Three of these carry and hold down the granite table of a measuring machine, which makes 900 a year. Heights are from the machined seat on the aluminium base, 46 mm across, with solid metal below. The granite's underside lies 5 mm up and the plate is 70 mm thick. A hole of at least 12.2 mm passes through it; at the widest its chamfered mouth is 20 mm. From above, a 30 mm well goes 24 mm deep.

In the well stands a stack of disc springs, 25 mm outside and 12.2 mm inside. It presses the stone down with 1,700 N when held at 9.1 mm, from 10.25 mm free. The seat must bear up to 4,500 N, and a load on the far corner tries to lift the stone here with 1,550 N. The fitter works from above.

One turned piece can be seat, pin and spring stop together. I use 303 stainless, which turns easily and does not rust under the stone.

A 36 mm collar, 5 mm high, carries the granite. Outside the widest hole's mouth about 680 mm² remain, so 4,500 N gives under 7 MPa. Below it an M12 thread with a run-out groove goes into the base. Two 4 mm holes in the collar take a pin spanner.

The 12 mm pin passes through the stone and centres the springs. It ends 60.1 mm above the seat, which is 9.1 mm above the well's floor. A washer screwed down on the pin's end therefore sets the springs to 1,700 N without measuring. That exceeds the 1,550 N of lift. The end is tapped M8, 18 mm deep, for the washer's screw.

CAD program (FreeCAD, mm):

```python
"""Table support."""

import math
import FreeCAD as App
import Part
from FreeCAD import Vector

UP = Vector(0, 0, 1)
DOWN = Vector(0, 0, -1)
SIDES = (-1, 1)
BASE_Z = 595
BASE_H = 190
TABLE_T = 70
TABLE_TOP = 860
COARSE = {2: 0.4, 3: 0.5, 4: 0.7, 5: 0.8, 6: 1, 8: 1.25, 10: 1.5, 12: 1.75, 16: 2}
POINT = math.tan(math.radians(31))  # height of a 118 degree drill point over its radius
LEAD_IN = 0.5


def drilled(d, depth, spot):
    """A blind hole that goes down from the spot and ends in a drill point."""
    hole = Part.makeCylinder(d / 2, depth, spot, DOWN)
    point = Part.makeCone(d / 2, 0, POINT * d / 2, spot + DOWN * depth, DOWN)
    return hole.fuse(point)


def tapped(m, depth, spot):
    """A blind thread, with the drilled hole that goes ahead of the tap."""
    pitch = COARSE[m]
    thread = Part.makeCylinder(m / 2, depth, spot, DOWN)
    return thread.fuse(drilled(round(m - pitch, 1), depth + 3 * pitch, spot))


def turned(profile):
    """Revolves corners (diameter, z) about an upright axis."""
    points = [Vector(d / 2, 0, z) for d, z in profile]
    face = Part.Face(Part.makePolygon(points + points[:1]))
    return face.revolve(Vector(0, 0, 0), UP, 360)


SUPPORT_D, SUPPORT_H, SUPPORT_PIN = 36, TABLE_TOP - TABLE_T - BASE_Z - BASE_H, 12
WELL_DEPTH = 24
TABLE_SPRING_SET = 9.1
SUPPORT_TOP = SUPPORT_H + TABLE_T - WELL_DEPTH + TABLE_SPRING_SET
RELIEF_D, RELIEF_W = 9.6, 3  # the undercut that the thread runs out into
SUPPORT_PROFILE = [(0, -18), (10, -18), (12, -17), (12, -RELIEF_W), (RELIEF_D, -RELIEF_W), (RELIEF_D, 0), (SUPPORT_D, 0), (SUPPORT_D, SUPPORT_H), (SUPPORT_PIN, SUPPORT_H),
                   (SUPPORT_PIN, SUPPORT_TOP - LEAD_IN), (SUPPORT_PIN - 2 * LEAD_IN, SUPPORT_TOP), (0, SUPPORT_TOP)]
SUPPORT_THREAD = tapped(8, 18, Vector(0, 0, SUPPORT_TOP))
SPANNER_HOLES = [drilled(4, 3, Vector(0, s * 12, SUPPORT_H)) for s in SIDES]

support = turned(SUPPORT_PROFILE)
for hole in [*SPANNER_HOLES, SUPPORT_THREAD]:
    support = support.cut(hole)

result = support.removeSplitter()
Part.show(result)
```
